Between the right end of a router's cross beam and its upright is a 43 mm gap, to be trimmed at assembly, and one block a machine, 120 a year, must join them under 300 N and 50 N m of twist. From the cross screw's axis, the beam is 25 mm thick with its middle 33.5 mm behind, reaches from 91 mm above to 69 mm below, and has M8 threads at 68 and 32 mm above, 0 and 32 mm below, and dowels at ±50 mm. The upright has M8 clearance holes 71 mm above and 49 mm below, 11 mm behind and 25 mm in front, with dowels 7 mm in front at both heights. The screw ends 14 mm inside the block in a 26 x 8 mm bearing that must float; a rubber stop with an M4 stud sits 40 mm above and 22 mm in front; and 7 mm grease nipples at ±50 mm height, 3.5 mm in front, run 2.3 mm past the block's face.

Two joints and a bearing meet in this block, so one solid piece of 6061, milled from both sides, keeps them true to each other. It is 160 x 86 mm, as high as the beam.

It is 42.5 mm thick, not 43. The missing 0.5 mm is left for a shim, so the span can be corrected both ways.

The clamped faces carry the twist: at 15 kN a screw and a friction of 0.15, the beam's four M8 hold nearly 300 N m. The dowels set the place; only if the faces slipped would 50 N m over the beam's 100 mm spacing put 500 N on each. They are a slip fit on the beam side and pressed in on the upright side. The beam's four M8 heads are sunk so that the upright lies flat.

The bearing seat is 26 mm in diameter and 18 mm deep, which leaves 4 mm beyond the screw's end for growth. Two pockets, 16 mm wide and 10 mm deep, let the nipples in, so the rubber stop is met first.

The part in FreeCAD (millimetres):

```python
"""Right end block. The origin is on the cross screw's axis, in the face against the beam; x points down, y to the front and z toward the beam."""

import math
import FreeCAD as App
import Part
from FreeCAD import Vector

PITCH = {3: 0.5, 4: 0.7, 5: 0.8, 6: 1, 8: 1.25, 10: 1.5, 12: 1.5}
CORE = {3: 2.5, 4: 3.3, 5: 4.2, 6: 5, 8: 6.8, 10: 8.5, 12: 10.5}
CLEAR = {3: 3.4, 4: 4.5, 5: 5.5, 6: 6.6, 8: 9}
COUNTERBORE = {4: 8, 5: 10, 6: 11, 8: 15}
DRILL_POINT = 140
LEAD_IN = 0.5
DOWEL_DEPTH = 9
DOWEL_PRESS, DOWEL_SLIP, DOWEL_PILOT = 5.98, 6.05, 5.8  # pressed into one piece, a slip fit in the other
TABLE_Z = 330  # top face above the bench
FLOAT_D = 26
FLOAT_DEPTH = 18
HOUSING_BACK = 20
EDGE_R = 1  # upright edges of the milled plates
BLOCK_H = {15: 28, 20: 30}
NIPPLE_DROP = 5.5
BEAM_T = 20
BEAM_X = 345
UPRIGHT_X = BEAM_X + BEAM_T + BLOCK_H[15]
GANTRY_TOP = TABLE_Z + 356
GANTRY_L, GANTRY_H, GANTRY_T, GANTRY_Y = 700, 160, 25, 418  # GANTRY_Y is the front face
X_SCREW_Y, X_SCREW_Z = GANTRY_Y - HOUSING_BACK - 1, TABLE_Z + 265
X_RAIL_U = 50
END_BLOCK_T, END_BLOCK_FRONT, END_BLOCK_GRIP = UPRIGHT_X - GANTRY_L / 2, 357, 34
END_BLOCK_U = (X_SCREW_Z - GANTRY_TOP, X_SCREW_Z - GANTRY_TOP + GANTRY_H)  # u points down, v to the front
END_BLOCK_V = (X_SCREW_Y - GANTRY_Y - GANTRY_T, X_SCREW_Y - END_BLOCK_FRONT)
GANTRY_END_V = END_BLOCK_V[0] + GANTRY_T / 2
GANTRY_END_SCREWS, GANTRY_END_DOWELS = [(u, GANTRY_END_V) for u in (-68, -32, 0, 32)], [(u, GANTRY_END_V) for u in (-50, 50)]
UPRIGHT_SCREWS, UPRIGHT_DOWELS = [(u, v) for u in (-71, 49) for v in (-11, 25)], [(u, 7) for u in (-71, 49)]
SHIM_T = 0.5  # at the right upright; picked at assembly, so that the gantry spans the Y blocks without strain
X_BUFFER = (-40, 22)
NIPPLE_POCKET = (16, 10)  # in the end blocks, so that the carriage meets its buffer first
NIPPLE_POCKETS = [(s * X_RAIL_U, X_SCREW_Y - GANTRY_Y + BLOCK_H[20] - NIPPLE_DROP) for s in (-1, 1)]
UP, DOWN = Vector(0, 0, 1), Vector(0, 0, -1)
THROUGH = 100  # more than the thickness of the block


def at_z(points, z):
    return [Vector(x, y, z) for x, y in points]


def turned(profile):
    """A half section of (radius, z) points, revolved about Z."""
    points = [Vector(r, 0, z) for r, z in profile]
    face = Part.Face(Part.makePolygon(points + points[:1]))
    return face.revolve(Vector(0, 0, 0), UP, 360)


def plate(x, y, thickness, radius=EDGE_R):
    box = Part.makeBox(x[1] - x[0], y[1] - y[0], thickness, Vector(x[0], y[0], 0))
    upright = [e for e in box.Edges if e.BoundBox.ZLength > thickness / 2]
    return box.makeFillet(radius, upright)


def point_depth(d):
    return d / 2 / math.tan(math.radians(DRILL_POINT / 2))


def plain_holes(points, d, depth, out=UP):
    return [Part.makeCylinder(d / 2, depth, p, out * -1) for p in points]


def counterbored_holes(points, size, depth, out=UP):
    return plain_holes(points, CLEAR[size], THROUGH, out) + plain_holes(points, COUNTERBORE[size], depth, out)


def blind_holes(points, profile, out):
    cutter = turned(profile)
    turn = App.Rotation(UP, out)
    return [cutter.transformed(App.Placement(p, turn).toMatrix()) for p in points]


def tapped_holes(points, size, depth, out=UP):
    """Blind, with the tap drill three pitches deeper."""
    core, drilled = CORE[size] / 2, depth + 3 * PITCH[size]
    return blind_holes(points, [(0, 0), (size / 2, 0), (size / 2, -depth), (core, -depth), (core, -drilled), (0, -drilled - point_depth(CORE[size]))], out)


def dowel_holes(points, out=UP, d=DOWEL_PRESS):
    """Reamed to the diameter d, with a lead-in."""
    r, pilot, drilled = d / 2, DOWEL_PILOT / 2, DOWEL_DEPTH + 0.6
    return blind_holes(points, [(0, 0), (r + LEAD_IN, 0), (r, -LEAD_IN), (r, -DOWEL_DEPTH), (pilot, -DOWEL_DEPTH), (pilot, -drilled), (0, -drilled - point_depth(2 * pilot))], out)


def seat(point, d, depth, out=UP):
    """A bore H7 with a lead-in."""
    return blind_holes([point], [(0, 0), (d / 2 + LEAD_IN, 0), (d / 2, -LEAD_IN), (d / 2, -depth), (0, -depth)], out)


def end_block(thickness):
    """Drawn as for the beam's left end and mirrored below, without the bearing seat; here z runs out from the inner face."""
    holes = counterbored_holes(at_z(GANTRY_END_SCREWS, thickness), 8, thickness - END_BLOCK_GRIP)
    holes += dowel_holes(at_z(GANTRY_END_DOWELS, 0), DOWN, DOWEL_SLIP)
    holes += tapped_holes(at_z(UPRIGHT_SCREWS, thickness), 8, 16)
    holes += dowel_holes(at_z(UPRIGHT_DOWELS, thickness))
    holes += tapped_holes(at_z([X_BUFFER], 0), 4, 10, DOWN)
    holes += plain_holes(at_z(NIPPLE_POCKETS, 0), *NIPPLE_POCKET, DOWN)
    return plate(END_BLOCK_U, END_BLOCK_V, thickness).cut(holes)


piece = end_block(END_BLOCK_T - SHIM_T).mirror(Vector(0, 0, 0), UP)
piece = piece.cut(seat(Vector(0, 0, 0), FLOAT_D, FLOAT_DEPTH))

result = piece
Part.show(result)
```
